- Task: clamp the outer rings of a screw's bearing pair into their housing.
- Measure from the screw's axis and the housing's end face.
- The outer rings are 28 mm across and stand 0.1 to 0.6 mm proud of that face. The inner ring, 17 mm across, turns and must not be touched, nor the 16 mm collar that passes through.
- The housing has M3 threads at (±12.5, ±12.5).
- Two rubber buffers, 13 mm in diameter, stand on the same face at (±20.5, 0).
- The carriage can come within 4 mm of the face when the buffers are squashed. Nothing may reach that far.
- Thrust on the rings: 1.2 kN away from the housing.
- Dry air, light grease. 1,500 a year.

The plate has to pull down over a gap that varies from 0.1 to 0.6 mm, so it works as a stiff spring. It is laser-cut from 3 mm C45, countersunk, quenched and tempered to 38 HRC, and blackened. Bending stress at the widest gap is estimated at 720 MPa, which soft sheet would not survive without yielding.

At the widest gap its outer face is 3.6 mm from the housing, inside the 4 mm limit. Countersunk M3 screws lie flush for the same reason. At 1 N m they give about 1.3 kN each, together well above the thrust.

The outline is 34 mm square. A 19 mm bore clears the inner ring by 1 mm all round. Two notches of 15 mm diameter let the buffers stand on the housing itself, and leave a 3.5 mm web beside the bore.

CAD program (FreeCAD, mm):

```python
"""Bearing retainer.

x runs across and z up from the underside of the machine's base, so the screw's axis lies at x = 0, z = 42.
y = 0 is the face that bears on the outer rings, 0.1 to 0.6 off the housing's end face; housing and motor lie toward -y.
"""

import FreeCAD as App
import Part
from FreeCAD import Vector

CLEAR = {3: 3.4, 4: 4.5, 5: 5.5}
axis_z = 42  # the screw above the underside
countersink_d = 6.8
retainer_w, retainer_t, retainer_r, retainer_pitch, retainer_notch_d = 34, 3, 4.5, 25, 15
retainer_bore = 19  # clears the inner ring, and leaves a web beside each notch
front_buffer_x = 20.5


def pairs(*points):
    """Each point and its mirror image in x."""
    return [(side * x, other) for x, other in points for side in (-1, 1)]


retainer_holes = pairs((retainer_pitch / 2, axis_z - retainer_pitch / 2), (retainer_pitch / 2, axis_z + retainer_pitch / 2))
front_buffer_holes = pairs((front_buffer_x, axis_z))
ALONG = Vector(0, 1, 0)


def edges_along(shape):
    """The edges that run through the plate's thickness."""
    return [e for e in shape.Edges if abs(e.CenterOfMass.y - retainer_t / 2) < 0.01]


retainer = Part.makeBox(retainer_w, retainer_t, retainer_w, Vector(-retainer_w / 2, 0, axis_z - retainer_w / 2))
retainer = retainer.makeFillet(retainer_r, edges_along(retainer))

for x, z in front_buffer_holes:  # the buffers stand in these notches, on the housing itself
    retainer = retainer.cut(Part.makeCylinder(retainer_notch_d / 2, retainer_t + 2, Vector(x, -1, z), ALONG))
retainer = retainer.removeSplitter()
notch_edges = [e for e in edges_along(retainer) if abs(e.CenterOfMass.z - axis_z) < retainer_notch_d / 2]
retainer = retainer.makeFillet(1, notch_edges)

# it bears on the outer ring alone
retainer = retainer.cut(Part.makeCylinder(retainer_bore / 2, retainer_t + 2, Vector(0, -1, axis_z), ALONG))

for x, z in retainer_holes:  # the heads centre it, and lie flush
    retainer = retainer.cut(Part.makeCylinder(CLEAR[3] / 2, retainer_t + 2, Vector(x, -1, z), ALONG))
    # a 90 degree countersink is as deep as its radius
    head_r = countersink_d / 2
    retainer = retainer.cut(Part.makeCone(0, head_r, head_r, Vector(x, retainer_t - head_r, z), ALONG))

result = retainer
Part.show(result)
```
